- Grip and end stop for a vise's sliding handle bar; 6,000 a year, two to each vise.
- The bar is 11.5 mm in diameter and ends in a flat shoulder with an M8 stud, 10 mm long, whose first 2 mm are a plain relief.
- It must not pass the 12 mm hole in which the bar slides, and it knocks against the hole's rim in use.
- A palm or fingers push on it with 150 N in any direction across the bar.
- Oily hands, bare skin: no edges to catch.

The end has to feel smooth in the palm and stop the bar, so it is a 19 mm ball, well over the 12 mm hole.

One side is cut flat, 7.5 mm from the centre. That leaves a seat 11.7 mm across, which covers the bar's 11.5 mm shoulder, so no step is felt at the joint and the side push is carried by the seat as well as by the stud.

The M8 thread is 12 mm deep and the drilling 14 mm. The 10 mm stud therefore never bottoms. The program draws the hole with a flat end; a 118° drill point goes 2 mm deeper, to 16 mm of the ball's 17 mm, so 1 mm of steel remains over its tip and 2 mm round the hole's edge. That is enough under a palm, but the drilling must not go deeper.

Nothing here needs high strength. Free-cutting steel suits turning, parting off and tapping at 6,000 a year. The ball is polished.

CAD program (FreeCAD, mm):

```python
"""Ball end. Its seat lies on z = 0."""

import FreeCAD as App
import Part
from FreeCAD import Vector

M8 = 8
M8_CORE = 6.8
KNOB_D = 19
KNOB_SEAT = 7.5
KNOB_TAP = 12
KNOB_DRILL = 14

knob = Part.makeSphere(KNOB_D / 2, Vector(0, 0, KNOB_SEAT))
below = Part.makeBox(2 * KNOB_D, 2 * KNOB_D, KNOB_D, Vector(-KNOB_D, -KNOB_D, -KNOB_D))
knob = knob.cut(below)
knob = knob.cut(Part.makeCylinder(M8 / 2, KNOB_TAP))
knob = knob.cut(Part.makeCylinder(M8_CORE / 2, KNOB_DRILL))

result = knob
Part.show(result)
```
